A robot's tool flange has a recess in its face with screw heads at the bottom. Dirt and water must not collect round them, so the recess needs a closure that a fitter can take out to retighten the screws.

Taking the flange's face as zero, the recess is 160 mm across and 44 mm deep. Twelve M16 heads, 24 mm across on a 128 mm circle, reach up to 28 mm below the face. A gripper's pilot enters the same bore, and the first 20 mm must stay free for it. A 90 mm hole in the floor leads on to the reducer.

No load apart from hose water. The flange turns and tips every way. Yearly quantity 150.

The screw heads make a ready seat, so a flat disc can lie on all twelve and needs no ledge or screws. At 6 mm thick it ends 22 mm below the face, which leaves the pilot its 20 mm.

I turn it from a slice of 6061-T6 bar and paint only its outer face. The rim and the thread are masked, since a coat of 0.06 mm on the rim would use up all the play. The bare disc measures 159.88 mm, so it drops into the bore with 0.12 mm of play. A bead of silicone fills that gap, seals it and holds the disc when the flange points down. Along the 5 mm of rim between the chamfers it grips about 2,500 mm2, so at roughly 1 N/mm2 it takes some 2.5 kN to shear: too much for a hand, but not for a screw.

For pulling there's an M6 thread through the middle: a fitter lays a drilled bar 10 mm thick across the flange's face, turns an M6 x 50 screw through it into the disc until the silicone shears, and lifts the disc out by the screw. A short set screw closes the hole in service. It has nothing to tighten against, so it goes in with silicone on its thread, which seals it and keeps it from working loose. The edges have 0.5 mm chamfers so the disc starts easily.

The model, in CadQuery:

```python
"""Flange cap. z = 0 is its underside, which lies on the screw heads 28 below the flange's face; z points out toward that face."""

import cadquery as cq

PLAY = 0.06  # off the diameter of a spigot or a sliding shaft

result = (
    cq.Workplane("XY")
    .circle((160 - 2 * PLAY) / 2)
    .extrude(6)
    .faces("<Z or >Z")
    .edges()
    .chamfer(0.5)
    .faces(">Z")
    .workplane(origin=(0, 0, 6))
    .hole(6)  # to pull it out by
)
```
